When a prosthetic knee bends, oil pushes this piston down against a spring, which later helps the shin to swing forward.

It seals in a 22 mm bore. A fixed steel standpipe of 5 mm diameter runs through it, 4 mm off the bore's axis. Oil must not leak past either, because the energy has to last while the wearer sits. The spring is 21 mm outside and 16.2 mm inside and pushes up with 134 to 267 N. Inside it stands a 15.6 mm sleeve with a 10 mm mouth. Its top is the lower stop, 43.3 mm below the upper one; 30.3 mm of travel is needed.

A small check valve lets make-up oil rise through the piston. It needs a 4.8 mm hole, 3 mm deep, for its seat, and 7 mm of 4.5 mm bore above. -10 to 50 °C, 400 a year.

A bore and an off-centre pipe can't both guide one piston without binding, so only the pipe guides it. The guide hole is 5.05 mm and 8 mm long. The head is 21.6 mm in diameter and floats 0.2 mm clear of the bore, where a 2 mm O-ring, squeezed 12%, does the sealing.

A second O-ring, of 1.5 mm section, sits in a groove near the top of the guide hole and seals on the pipe. Without it oil would creep past and the spring would relax while the wearer sits.

At 11 mm the piston is just long enough for the check valve, which takes 10 mm and then a 4 mm outlet. It leaves 32.3 mm of travel. The valve lies 4.3 mm off the axis, opposite the pipe.

Below the 4.8 mm head a 15.6 mm skirt centres the spring and lands on the sleeve. The piston is turned from 7075, and the two off-centre holes follow in a second setting.

The part in CadQuery (millimetres):

```python
"""Assist piston."""

import cadquery as cq

STILL, MOVING, STEM = 0.2, 0.12, 0.15  # squeeze of the O-rings
CUP_X = 18
PIPE_X = 22
CHECK_D = 4.5
CHECK_SEAT_D = 4.8
CHECK_SEAT_L = 3
CHECK_ROOM = 5.9
STOP_T = 1.1
CHECK_PORT = [(CHECK_SEAT_D, CHECK_SEAT_L), (CHECK_D, CHECK_SEAT_L + CHECK_ROOM + STOP_T)]
OUTLET_D = 4
CUP_BORE = 22
PISTON_L = 11
PISTON_HEAD = 4.8
PISTON_FLOAT = 0.2
MAKE_UP_X = 4.3
PIPE_D = 5
PIPE_SEAL_DOWN, PIPE_MOUTH = 2, 5.4  # an O-ring in the piston seals on the standpipe, so that the assist keeps through a long sit
SLEEVE_D = 15.6


def groove(r, z, cord, bore, squeeze=STILL):
    """Corners of an O-ring groove centred on z, in rising z, on a land of radius r that seals in the bore."""
    half, root = {1: 0.7, 1.5: 1, 2: 1.35}[cord], bore / 2 - (1 - squeeze) * cord
    return [(r, z - half), (root, z - half), (root, z + half), (r, z + half)]


PISTON_R, PISTON_SEAL_AT, PIPE_AT = CUP_BORE / 2 - PISTON_FLOAT, PISTON_L - PISTON_HEAD / 2, (PIPE_X - CUP_X, 0, 0)
PISTON = [(0, 0), (SLEEVE_D / 2 - 0.4, 0), (SLEEVE_D / 2, 0.4), (SLEEVE_D / 2, PISTON_L - PISTON_HEAD), (PISTON_R, PISTON_L - PISTON_HEAD), *groove(PISTON_R, PISTON_SEAL_AT, 2, CUP_BORE, MOVING), (PISTON_R, PISTON_L), (0, PISTON_L)]
PISTON_GUIDE, PIPE_SEAL_AT, PIPE_SEAL_R = PIPE_D + 0.05, PISTON_L - PIPE_SEAL_DOWN, PIPE_D / 2 + (1 - STEM) * 1.5
PISTON_BORE = [(PISTON_GUIDE / 2, 0), (PISTON_GUIDE / 2, PIPE_SEAL_AT - 1), (PIPE_SEAL_R, PIPE_SEAL_AT - 1), (PIPE_SEAL_R, PIPE_SEAL_AT + 1), (PIPE_MOUTH / 2, PIPE_SEAL_AT + 1), (PIPE_MOUTH / 2, PISTON_L)]

piston = cq.Workplane("XZ").polyline(PISTON).close().revolve(360, (0, 0, 0), (0, 1, 0))
piston = piston.cut(
    cq.Workplane("XZ", origin=PIPE_AT)
    .polyline([(0, 0), *PISTON_BORE, (0, PISTON_L)])
    .close()
    .revolve(360, (0, 0, 0), (0, 1, 0))
)
for d, depth in [*CHECK_PORT, (OUTLET_D, PISTON_L)]:
    piston = piston.cut(cq.Workplane("XY", origin=(-MAKE_UP_X, 0, 0)).circle(d / 2).extrude(depth))

result = piston
```
